Beside each foam tread of a pool robot, a wheel must claw at ledges and curved corners that the tread cannot grip. It must stay clear of a flat floor, 46 mm below the axle. It sits on a drum's hub, 43 mm across, which runs from 166 to 190 mm from the machine's middle plane and tapers outward by 0.6° a side. Six keys on the hub, 3 mm wide, reach a radius of 23.3 mm and end at 186 mm. Gear teeth end at 166 mm, and a fixed bracket begins at 192.5 mm. The drive can put 3.5 N m into one wheel. It works in chlorinated water; 80,000 are needed yearly.

At 78 mm over its lugs the wheel hangs 7 mm above a flat floor, so it does not scrub against the larger tread on the same axle. Sixteen lugs, 3.5 mm high and 5 mm wide, catch an edge when one comes.

TPU grips, resists wear and stretches. The bore is moulded 3 % under the hub's size, so the wheel holds itself on, and six slots take the torque. At 3.5 N m each key carries about 26 N on some 36 mm², or 0.7 MPa.

A solid wheel 25 mm wide would be slow to cool and would show sink marks. This one is a rim about 3.5 mm thick, a 4 mm web at the outer face and a hub, open toward the gears. It starts 0.3 mm from the teeth and ends 1.2 mm short of the bracket. All of it draws along the axle.

The model, in CadQuery:

```python
"""Wheel. z runs outward along the axle from the machine's middle plane, and WHEEL_Y is measured along it."""

import math
import cadquery as cq

WALL = 3
DRAFT = 1
FINE_DRAFT = 0.6  # in bores, on ribs and on teeth
STRETCHED = 0.97  # bore of a soft piece, as a share of what it grips
WHEEL_Y, WHEEL_R, LUG_R, LUGS, LUG_W = (166.3, 191.3), 35.5, 39, 16, 5
WHEEL_HUB_R = 21.5
WHEEL_KEYS = 6
WHEEL_KEY_W = 3
WHEEL_KEY_R = 23.3


def tan(degrees):
    return math.tan(math.radians(degrees))


def half_lug(direction, height, draft):
    """The part of the lug on +x that runs from the rim plane along z, up (1) or down (-1)."""
    return (
        cq.Workplane(cq.Plane(origin=(0, 0, rim), xDir=(1, 0, 0), normal=(0, 0, direction)))
        .moveTo(WHEEL_R - 1, -LUG_W / 2)
        .lineTo(LUG_R - 1, -LUG_W / 2)
        .tangentArcPoint((LUG_R, -LUG_W / 2 + 1), relative=False)
        .lineTo(LUG_R, LUG_W / 2 - 1)
        .tangentArcPoint((LUG_R - 1, LUG_W / 2), relative=False)
        .lineTo(WHEEL_R - 1, LUG_W / 2)
        .close()
        .extrude(height, taper=draft)
    )


low, top = WHEEL_Y
web, rim = top - WALL - 1, top - WALL
bore_r = WHEEL_HUB_R * STRETCHED
hub_r = WHEEL_KEY_R + 2
cavity_r = WHEEL_R - 3.5
flange_r = WHEEL_R + 1.5

# Hub, web and rim, as (radius, z)
wheel = (
    cq.Workplane("XZ")
    .polyline(
        [
            (bore_r, low),
            (hub_r - (rim - low) * tan(DRAFT), low),
            (hub_r - (rim - web) * tan(DRAFT), web),
            (cavity_r - (web - low) * tan(DRAFT), web),
            (cavity_r, low),
            (WHEEL_R - (rim - low) * tan(FINE_DRAFT), low),
            (WHEEL_R, rim),
            (flange_r, rim),
            (flange_r - (top - rim) * tan(10), top),
            (bore_r - (top - low) * tan(FINE_DRAFT), top),
        ]
    )
    .close()
    .revolve(360, (0, 0, 0), (0, 1, 0))
)

# Lugs, widest at the rim plane and drafted both ways from it
lug = half_lug(-1, rim - low, FINE_DRAFT).union(half_lug(1, top - rim, 10))
for i in range(LUGS):
    wheel = wheel.union(lug.rotate((0, 0, 0), (0, 0, 1), i * 360 / LUGS))

# Keyways in the bore
keys = (
    cq.Workplane("XY", origin=(0, 0, low))
    .polarArray(WHEEL_KEY_R - 1.5, 0, 360, WHEEL_KEYS)
    .rect(3, WHEEL_KEY_W)
    .extrude(web - low, taper=FINE_DRAFT)
)

result = wheel.cut(keys)
```
